At the centre of a robot's wrist, a bevel gear on the tool flange's shank turns the tool at up to 460°/s with a peak of 20 Nm, in oil. From the wrist centre, where its axis crosses that of an 11-tooth, module 2 pinion cut for a ratio of 17:11 at right angles, the shank of 12.03 mm with a 4 × 4 × 8 mm key starts at 8.2 mm and steps up to 20 mm at 17.8 mm, and a ball bearing's 20 mm inner ring begins at 18 mm behind a 0.4 mm shim of 25 mm. An M5 screw with a 15 mm washer clamps from the centre side, the gear must go in through the bearing's 37 mm seat, and 1,500 a year are needed.

Its way in limits the diameter. With 17 teeth of module 2 the tips reach 35.7 mm, so the gear passes the 37 mm seat with 0.6 mm all round. The face is 7 mm.

A hub of 25 mm behind the teeth bears on the shim and through it on the inner ring alone. On the other side a recess of 15.4 mm sinks the washer into the gear, out of the pinion's way.

The 12 mm bore is pressed onto the shank with 0.03 mm of interference, which I estimate holds about 35 Nm by itself, at a friction of 0.12 and with the keyway and the shank's thread allowed for; the peak is 20 Nm. The key is a safeguard, and the screw keeps the gear from creeping off. The seat ends at 8 mm, 0.2 mm beyond the shank, so the washer clamps the gear and not the shank.

It is turned from case-hardening steel, toothed, broached, hardened and ground in the bore, then lapped with its pinion for even contact.

The model, in CadQuery:

```python
"""Flange gear."""

import math
import cadquery as cq

LEAD_IN = 0.5
PRESSURE_ANGLE = 20

MODULE, TEETH, MATE_TEETH, FACE_WIDTH = 2, 17, 11, 7
BEVEL_ADDENDUM, BEVEL_DEDENDUM, BEVEL_BACKLASH = 0.8, 1, 0.03  # stub teeth, in modules; the backlash is each gear's
CONE = math.atan2(TEETH, MATE_TEETH)
SLANT = MODULE * math.hypot(TEETH, MATE_TEETH) / 2

HUB_BORE = 12
HUB_DIAMETER = 25
WASHER_OUTSIDE = 15
BEVEL_SHIM_WIDTH = 0.4
FLANGE_BEARING = 18
FLANGE_GEAR_FACE = 8
FLANGE_GEAR_RIM, FLANGE_GEAR_HUB = 15.5, FLANGE_BEARING - BEVEL_SHIM_WIDTH
KEY_WIDTH, KEY_HEIGHT, KEY_LENGTH = 4, 4, 8  # DIN 6885 A
KEY_MIDDLE = 13.2


def bevel_point(height, toe=False):
    """(radius, level from the apex) of a point height modules above the pitch cone, at the heel or toe."""
    part, h = 1 - toe * FACE_WIDTH / SLANT, height * MODULE
    return part * (SLANT * math.sin(CONE) + h * math.cos(CONE)), part * (SLANT * math.cos(CONE) - h * math.sin(CONE))


def tooth_half_angle(teeth, r):
    """Half the angle, in radians, that an involute tooth fills at radius r."""
    alpha = math.radians(PRESSURE_ANGLE)
    there = math.acos(min(1, MODULE * teeth / 2 * math.cos(alpha) / r))
    return (math.pi / 2 - BEVEL_BACKLASH) / teeth + math.tan(alpha) - alpha - math.tan(there) + there


def bevel_gap():
    """One flank of the gap that is centred on +x, at the heel, from root to tip: points (x, y, z) from the apex."""
    teeth = TEETH / math.cos(CONE)  # of the equivalent spur gear
    pitch, points = MODULE * teeth / 2, []
    for height in (-BEVEL_DEDENDUM, -0.4, 0, 0.4, BEVEL_ADDENDUM + 0.2):
        r = pitch + MODULE * height
        angle = math.pi / teeth - tooth_half_angle(teeth, r)
        x, z = bevel_point((r * math.cos(angle) - pitch) / MODULE)
        points.append(cq.Vector(x, r * math.sin(angle), z))
    return points


# The turned blank
toe, heel = bevel_point(BEVEL_ADDENDUM, toe=True), bevel_point(BEVEL_ADDENDUM)
hub, bore, recess = HUB_DIAMETER / 2, HUB_BORE / 2, (WASHER_OUTSIDE + 0.4) / 2
gear = (
    cq.Workplane("XZ")
    .polyline([
        toe,
        heel,
        (heel[0], FLANGE_GEAR_RIM),
        (hub, FLANGE_GEAR_RIM),
        (hub, FLANGE_GEAR_HUB - LEAD_IN),
        (hub - LEAD_IN, FLANGE_GEAR_HUB),
        (bore + LEAD_IN, FLANGE_GEAR_HUB),
        (bore, FLANGE_GEAR_HUB - LEAD_IN),
        (bore, FLANGE_GEAR_FACE + LEAD_IN),
        (bore + LEAD_IN, FLANGE_GEAR_FACE),
        (recess, FLANGE_GEAR_FACE),
        (recess, toe[1]),
    ])
    .close()
    .revolve(360, (0, 0), (0, 1))
)

# The keyway
key_floor = HUB_BORE / 2 - 0.6 * KEY_HEIGHT
keyway_top = key_floor + KEY_HEIGHT + 0.2
keyway = (
    cq.Workplane("XY", origin=(0, 0, KEY_MIDDLE))
    .box(keyway_top, KEY_WIDTH, 4 * KEY_LENGTH, centered=(False, True, True))
)
gear = gear.cut(keyway)

# Straight bevel teeth; one tooth is centred on +x
flank = bevel_gap()
beyond = flank[-1] * 1.3 - flank[0] * 0.3
rim = [*flank, cq.Vector(beyond.x, 0, beyond.z), *(cq.Vector(p.x, -p.y, p.z) for p in flank[::-1])]
span = 1 - (FACE_WIDTH + 3) / SLANT, 1 + 2.5 / SLANT  # parts of the way from the apex to the heel
space = cq.Solid.makeLoft([cq.Wire.makePolygon([p * part for p in rim], close=True) for part in span], True)
spaces = [space.rotate(cq.Vector(0, 0, 0), cq.Vector(0, 0, 1), (k + 0.5) * 360 / TEETH) for k in range(TEETH)]
gear = gear.cut(cq.Compound.makeCompound(spaces))

result = gear
```
